Design the shaft that carries a worm in a finger drive. It takes torque from a gearmotor and must keep the worm's side load off the gearhead.

Heights are from the motor's mounting face, all on one axis:

- Motor: a pilot boss 1.0 mm high; output shaft 3 mm with a flat 1.2 mm from its axis, ending at 5 mm.
- Lower bush: bore 5.0 mm, from 1.2 to 5.2 mm.
- Thrust bearing: bore 4 mm, from 5.6 to 9.6 mm.
- Worm: from 9.6 to 18.4 mm, bore 4.06 mm with a flat 1.63 mm from the axis. It must be free to slide.
- Upper bush: bore 3.0 mm, from 18.5 to 22 mm.

Torque is 0.29 N m at stall, with about 160 N of side load at 15 mm height. Speed is about 290 rpm, in grease. Bearing and worm are laid in first; the spindle follows from the motor's end. Quantity: 600 a year.

Two round journals, one on each side of the worm, take the side load, so the motor only has to turn the shaft. The diameters step down from the motor upward, 4.96, 4 and 2.96 mm, because the spindle is pushed in from the motor's end through bearing and worm. Both journals have 0.04 mm of play.

The foot stands at 1.2 mm, 0.2 mm clear of the pilot boss. It has a D-shaped socket 4 mm deep that slides over the motor's shaft with 0.06 mm of play and covers 3.8 mm of it. The 4.96 mm journal leaves 0.95 mm of wall round this socket.

The middle is 4 mm with a flat 1.6 mm from the axis. The flat turns the worm but lets it slide, so its thrust goes to the bearing. The thin top journal lies inside the flat's plane and stays round.

The shape is a turned one. I choose 16MnCr5, case-hardened, so that journals and flat resist wear.

CAD program (CadQuery, mm):

```python
"""Worm spindle. z points away from the motor; z = 0 is at the height of the wheel's axis, 15 mm above the motor's mounting face."""

import math
import cadquery as cq


class Drive:
    """A single-start worm on its spindle, and its wheel. z runs along the worm."""

    def __init__(self, seat, journal_d, thrust, floor, bridge):
        self.seat = seat  # of the worm on the spindle: diameter, flat
        self.journal_d = journal_d
        self.thrust = thrust  # ball bearing: bore, diameter, height, ball
        self.floor = floor  # of the base: top, bottom
        self.bridge = bridge  # of the base: bottom, top

    worm_ends = property(lambda self: (self.floor[0] + self.thrust[2], self.bridge[0] - BUSH_FLANGE[1] - 0.1))


FLOOR_TOP, FLOOR_BOTTOM, BRIDGE_BOTTOM, BRIDGE_TOP = -9.4, -15, 4, 7
FINGER_DRIVE = Drive(seat=(4, 1.6), journal_d=5, thrust=(4, 9, 4, 1.6), floor=(FLOOR_TOP, FLOOR_BOTTOM), bridge=(BRIDGE_BOTTOM, BRIDGE_TOP))
SHAFT_D = 3
SHAFT_FLAT = 1.2
FLAT_PLAY = 0.06
SOCKET_DEPTH, SPINDLE_EDGE = 4, 0.2
BUSH_FLANGE = (5.5, 0.5)
PILOT_DEPTH = 1.2
PIVOT_D = 3
PIVOT_PLAY = 0.04
LEAD_IN = 0.3


def flatted(workplane, d, flat, play=0):
    """The section of a shaft with a flat, or of the hole that slides on it."""
    r, flat = (d + play) / 2, flat + play / 2
    half = math.sqrt(r * r - flat * flat)
    return workplane.moveTo(flat, half).threePointArc((-r, 0), (flat, -half)).close()


def spindle_steps(drive):
    """Diameter, bottom and top of the upper journal, the worm's seat and the lower journal."""
    low, high = drive.worm_ends
    shoulder = (drive.floor[0] if drive.journal_d > drive.thrust[0] else low) - 0.1
    return [(PIVOT_D - PIVOT_PLAY, high - 0.2, drive.bridge[1] - 0.2), (drive.seat[0], shoulder, high - 0.2), (drive.journal_d - PIVOT_PLAY, drive.floor[1] + PILOT_DEPTH, shoulder)]


def make_worm_spindle(drive):
    """It runs on two round journals, which take the mesh's side load off the gearhead; its foot slides onto the gearhead's shaft."""
    steps = spindle_steps(drive)
    top, foot = steps[0][2], steps[-1][1]
    corners = [corner for d, low, high in steps[::-1] for corner in ((d / 2, low), (d / 2, high - SPINDLE_EDGE), (d / 2 - SPINDLE_EDGE, high))]
    spindle = cq.Workplane("XZ").polyline([(0, foot), *corners, (0, top)]).close().revolve(360, (0, 0), (0, 1))

    flat, flat_end = drive.seat[1], drive.worm_ends[0] - 0.1
    beside_flat = cq.Workplane("XY").box(4 - flat, 8, top - flat_end, centered=(False, True, False)).translate((flat, 0, flat_end))
    socket = flatted(cq.Workplane("XY", origin=(0, 0, foot)), SHAFT_D, SHAFT_FLAT, FLAT_PLAY).extrude(SOCKET_DEPTH)
    socket_r = (SHAFT_D + FLAT_PLAY) / 2
    lead_in = cq.Solid.makeCone(socket_r + LEAD_IN, socket_r, LEAD_IN, cq.Vector(0, 0, foot), cq.Vector(0, 0, 1))
    return spindle.cut(beside_flat).cut(socket).cut(cq.Workplane(obj=lead_in))


result = make_worm_spindle(FINGER_DRIVE)
```
